- Holds the bearings of a driven rover wheel on its steered knuckle. Four a year.
- Datum: steering axis, z outboard along the axle, in mm.
- Knuckle: face at z = 48 with a 124 recess down to z = 40. Six M5 screws come through it on a 102 circle (first at 30°); a 4 mm dowel stands at radius 51, at 0°.
- The reducer's ring, 84.98 across, stands in that recess up to z = 44. It must run true to the axle.
- Bearings: 65 × 85 × 10 at z = 56, free to move 1 mm outboard; a pair with 52 outside at z = 153 to 207, with a shoulder at 153.
- Seal cap: 52 pilot, flange 80 across at z = 211.4, four M4 on a 68 circle (first at 45°), O-ring of 2 mm cord.
- Wheel centre at z = 260, radius 228: 700 N up, 350 N sideways.
- Keep within radius 88, for ground clearance. Sand outside.

Alignment comes first, so the housing centres on the reducer's ring itself. That 85 mm seat and the inner bearing's are bored in one pass. The spigot in the knuckle has 0.2 mm of play: it only leads in and holds an O-ring. The dowel's hole is a radial slot for the same reason.

I turn it from 6061 bar, 171 mm long, in two chuckings. It steps down from a 134 mm flange to an 80 mm neck, which leaves 14 mm of wall round the bearing pair.

Between the bearings I bore it out to 112 and 98 mm. The thinnest wall is 4 mm, at 106 outside. There the wheel bends it with 700 × 0.162 + 350 × 0.228 = 193 N m, only 6 MPa, so the lighter wall costs no strength.

Threads for the M5 and M4 screws are blind, so sand can't get in through them.

The part in CadQuery (millimetres):

```python
"""Drive housing."""

import math
import cadquery as cq

SLIP = 0.04
TIGHT = 0.005
PITCH = {3: 0.5, 4: 0.7, 5: 0.8, 6: 1, 8: 1.25}
CORE = {3: 2.5, 4: 3.3, 5: 4.2, 6: 5, 8: 6.8}


def circle_of(count, pcd, first=0):
    """Evenly spaced points on a pitch circle."""
    return [(pcd / 2 * math.cos(a), pcd / 2 * math.sin(a)) for a in (math.radians(first + 360 * k / count) for k in range(count))]


PILOT_SEAT = 15
WEB_T = 23
SPLINE_D = 85
FLEX_END = 29
GLAND = 1.15
DOWEL_D = 4
DOWEL_HOLE = 6
SLOT_PLAY = 1
HOUSING_TAP = 12
CAP_TAP = 10
FLANGE_GAP = 0.3
KNUCKLE_FACE = 48
DRIVE_FACE = KNUCKLE_FACE - WEB_T
DRIVE_SEAT, DRIVE_PILOT, DRIVE_SCREWS, DRIVE_DOWEL = DRIVE_FACE + PILOT_SEAT, 124, circle_of(6, 102, 30), (51, 0)
DRIVE_PLAY = 0.2  # the housing's spigot only leads it in, and holds the O-ring
SUPPORT_BEARING = (65, SPLINE_D, 10)
SUPPORT_AT = DRIVE_FACE + FLEX_END + 2
SUPPORT_FLOAT = 1
SUPPORT_TO = SUPPORT_AT + SUPPORT_BEARING[2]
AXLE_BEARING, BEARING_AT, SPACER_L = (25, 52, 15), 153, 24  # a matched pair of 7205, back to back: equal spacers pass on the preload that is ground into it
CAP_AT = BEARING_AT + 2 * AXLE_BEARING[2] + SPACER_L
NECK_D, NECK_END, CAP_SCREWS = 80, CAP_AT + 4, circle_of(4, 68, 45)
CAP_GLAND_D = 57.5
CAP_GLAND = 1.2
DRIVE_HOUSING_OUT = [(DRIVE_PILOT - 4, DRIVE_SEAT), (DRIVE_PILOT - 4, DRIVE_SEAT + GLAND), (DRIVE_PILOT - DRIVE_PLAY, DRIVE_SEAT + GLAND, 0.3), (DRIVE_PILOT - DRIVE_PLAY, KNUCKLE_FACE + FLANGE_GAP),
                     (134, KNUCKLE_FACE + FLANGE_GAP, 0.5), (134, 60, 1), (122, 60), (122, 98, 2), (106, 98), (106, 148), (NECK_D, 176), (NECK_D, NECK_END, 0.5)]
CAVITY_D, CAVITY_TO = 81, BEARING_AT - 7
RECESSES = [(112, SUPPORT_TO + SUPPORT_FLOAT + 3, 92), (98, 92, CAVITY_TO)]  # they thin the wall behind the support bearing: diameter, from, to
DRIVE_HOUSING_IN = [(SPLINE_D, DRIVE_SEAT, 0.5), (SPLINE_D, SUPPORT_AT - 1), (SPLINE_D - TIGHT, SUPPORT_AT), (SPLINE_D - TIGHT, SUPPORT_TO + SUPPORT_FLOAT), (CAVITY_D, SUPPORT_TO + SUPPORT_FLOAT),
                    (CAVITY_D, CAVITY_TO), (45, BEARING_AT - 4), (45, BEARING_AT), (AXLE_BEARING[1], BEARING_AT),
                    (AXLE_BEARING[1], NECK_END - CAP_GLAND, 0.4), (CAP_GLAND_D, NECK_END - CAP_GLAND), (CAP_GLAND_D, NECK_END)]


def broken(profile):
    """A turned outline of (diameter, z) or (diameter, z, chamfer) as points (radius, z)."""
    plain, points = [cq.Vector(p[0] / 2, p[1]) for p in profile], []
    for k, p in enumerate(profile):
        near = (plain[k - 1], plain[(k + 1) % len(plain)])
        points += [plain[k] + (q - plain[k]).normalized() * p[2] for q in near] if len(p) > 2 else [plain[k]]
    return [(p.x, p.y) for p in points]


def half_section(outside, inside):
    """The sketch to revolve about Z; both outlines run toward +z."""
    return cq.Workplane("XZ").polyline(broken([*outside, *inside[::-1]])).close()


def level(z):
    return cq.Workplane("XY", origin=(0, 0, z))


def underside(z):
    """A face that looks down; x stays, so patterns that are symmetric about x hold."""
    return cq.Workplane(cq.Plane((0, 0, z), (1, 0, 0), (0, 0, -1)))


def tap_drill_depth(m, depth):
    return depth + 2 * PITCH[m]


def tap(body, face, spots, m, depth):
    """Blind metric threads, with the core hole that runs on under them."""
    body = body.copyWorkplane(face).pushPoints(spots).hole(m, depth)
    return body.copyWorkplane(face).pushPoints(spots).hole(CORE[m], tap_drill_depth(m, depth))


def dowel_slots(body, face, spots, d, depth):
    """Slots that hold a dowel only across their length; they point away from the face's origin."""
    for x, y in spots:
        body = (
            body.copyWorkplane(face)
            .pushPoints([(x, y)])
            .slot2D(d + SLIP + SLOT_PLAY, d + SLIP, math.degrees(math.atan2(y, x)))
            .cutBlind(-depth)
        )
    return body


part = half_section(DRIVE_HOUSING_OUT, DRIVE_HOUSING_IN).revolve(360, (0, 0), (0, 1))
for d, start, end in RECESSES:
    part = part.cut(level(start).circle(d / 2).extrude(end - start))
part = tap(part, underside(DRIVE_SEAT), DRIVE_SCREWS, 5, HOUSING_TAP)
part = dowel_slots(part, underside(DRIVE_SEAT), [DRIVE_DOWEL], DOWEL_D, DOWEL_HOLE)
part = tap(part, level(NECK_END), CAP_SCREWS, 4, CAP_TAP)

result = part
```
